Five electrical units, 3.5 kg together, go into the control cabinet of a robot arm. They need a mounting plate in front of the cabinet's rear wall. Only the front is open, so nobody can reach behind the plate once it is in.

Datum: the cabinet's lower outer corner, y across, z up. Each unit has 3 mm thick ears for M4 screws, centred at (y, z):
- 48 V supply: (396.5, 189), (215.5, 285)
- 12 V supply: (185, 40), (69, 106)
- computer: (69, 137), (195, 137), (69, 283), (195, 283)
- safety controller: (396.5, 97), (215.5, 163)
- braking resistor: (374, 57), (238, 57)

Fans at both ends leave y 27 to 435 free; z 2 to 323 is free. The rear wall is flat 1.5 mm steel sheet. The carrier jolts on rough grass: allow 2 g. Two plates a year.

Every thread must stay put when a unit is changed from the front, so each of the twelve positions gets a 5.4 mm hole for a pressed-in M4 clinch nut. The 2.5 mm sheet gives the nuts enough grip.

The nuts and screw tips need space behind. An M4 × 8 screw through a 3 mm ear reaches 5 mm below the plate's front. I fold both side edges back, so that the front stands 12 mm off the wall. The same folds stiffen the plate, which carries 3.5 kg × 2 g = 69 N in a jolt.

The plate is 364.5 mm wide and 272 mm high, from y 49 to 413 and z 27 to 299. That covers all the holes and stays clear of the fans. Top and bottom are left open, so air can rise behind the warm units.

DC01 steel bends easily and welds to the steel wall along the two folds. A laser blank with two bends suits two plates a year.

The part in build123d (millimetres):

```python
"""Back plate. y is measured from the cabinet's corner, but z = 635 is that corner's height; the front faces -x, and the rear wall's inner face is x = -173.5."""

from types import SimpleNamespace as Sizes
from build123d import *

DOWN = (0, 0, -1)
LEFT = (-1, 0, 0)
NEAR = (0, -1, 0)
CUT = Mode.SUBTRACT
CLINCH_NUT = {4: (5.4, 7.9, 2), 6: (8.75, 11.1, 4)}  # hole, body, height


def corners(dx, dy):
    return [(x, y) for x in (-dx, dx) for y in (-dy, dy)]


def folded(line, thickness, plane, start, end, radius=None):
    """Sheet bent along a line (the middle of the sheet) on a plane, from start to end along its normal."""
    radius = radius or thickness
    points = [Vector(p) for p in line]
    ways = [(b - a).normalized() for a, b in zip(points, points[1:])]
    bends = list(zip(points, ways[:1] + ways, ways + ways[-1:]))
    sides = [[p + Vector(-(a + b).Y, (a + b).X) * side * thickness / 2 / (1 + a.dot(b)) for p, a, b in bends] for side in (1, -1)]
    with BuildSketch(plane.offset(start)) as section:
        Polygon(*[(p.X, p.Y) for p in sides[0] + sides[1][::-1]], align=None)
        for (_, a, b), left, right in list(zip(bends, *sides))[1:-1]:
            inner, outer = (left, right) if a.cross(b).Z > 0 else (right, left)
            fillet(section.vertices().sort_by_distance(inner)[0], radius)
            fillet(section.vertices().sort_by_distance(outer)[0], radius + thickness)
    extrude(section.sketch, end - start, dir=plane.z_dir)


def hole(at, along, d, depth, tap=0, thread=0, seat=None, ream=False, blind=False):
    """A drilled hole; tap and thread are its thread's size and depth, seat a counterbore's diameter and depth."""
    return Sizes(at=Vector(at), along=Vector(along).normalized(), d=d, depth=depth, tap=tap, thread=thread, seat=seat, ream=ream, blind=blind)


def drill(holes, lead=0):
    """Cuts the holes; lead starts them that far outside a curved face."""
    cutters = []
    for h in holes:
        steps = [(h.d, h.depth)] + [(h.tap, h.thread)] * bool(h.tap) + [h.seat] * bool(h.seat)
        cutters += [Solid.make_cylinder(d / 2, depth + lead, Plane(h.at - h.along * lead, z_dir=h.along)) for d, depth in steps]
    add(cutters, mode=CUT)


def moved(holes, at):
    return [Sizes(**{**vars(h), "at": (at * Pos(h.at)).position, "along": (at * Pos(h.along)).position - at.position}) for h in holes]


CABINET_X = (-412, -172)
EAR_INSET = 7


def ears(size, at=(0, 0)):
    """Two fixing holes on a small unit, four on a wide one."""
    x, y = size[0] / 2 - EAR_INSET, size[1] / 2 - EAR_INSET
    return [(at[0] + dx, at[1] + dy) for dx, dy in (corners(x, y) if size[1] > 120 else [(-x, -y * (size[1] > 60)), (x, y * (size[1] > 60))])]


CABINET_SHEET = 1.5
BACK_PLATE, BACK_PLATE_Y, BACK_PLATE_Z, BACK_PLATE_RISE = 2.5, (50, 412), (662, 934), 12
BACK_PLATE_X = CABINET_X[1] - CABINET_SHEET - BACK_PLATE_RISE
CABINET_UNITS = {"Arm supply": ((195, 110, 50), (306, 872)), "Logic supply": ((130, 80, 38), (127, 708)), "Arm computer": ((140, 160, 40), (132, 845)),
                 "Safety controller": ((195, 80, 45), (306, 765)), "Braking resistor": ((150, 40, 20), (306, 692))}


def on_back_plate(at):
    return Plane((BACK_PLATE_X, *at), x_dir=NEAR, z_dir=LEFT).location


def back_plate_holes():
    return [h for size, at in CABINET_UNITS.values() for h in moved([hole((*ear, 0), DOWN, CLINCH_NUT[4][0], BACK_PLATE) for ear in ears(size)], on_back_plate(at))]


t, (y0, y1) = BACK_PLATE, BACK_PLATE_Y
face, wall = BACK_PLATE_X + t / 2, CABINET_X[1] - CABINET_SHEET
with BuildPart() as part:
    folded([(wall, y0), (face, y0), (face, y1), (wall, y1)], t, Plane.XY, *BACK_PLATE_Z, 1.5)
    drill(back_plate_holes())

result = part.part
```
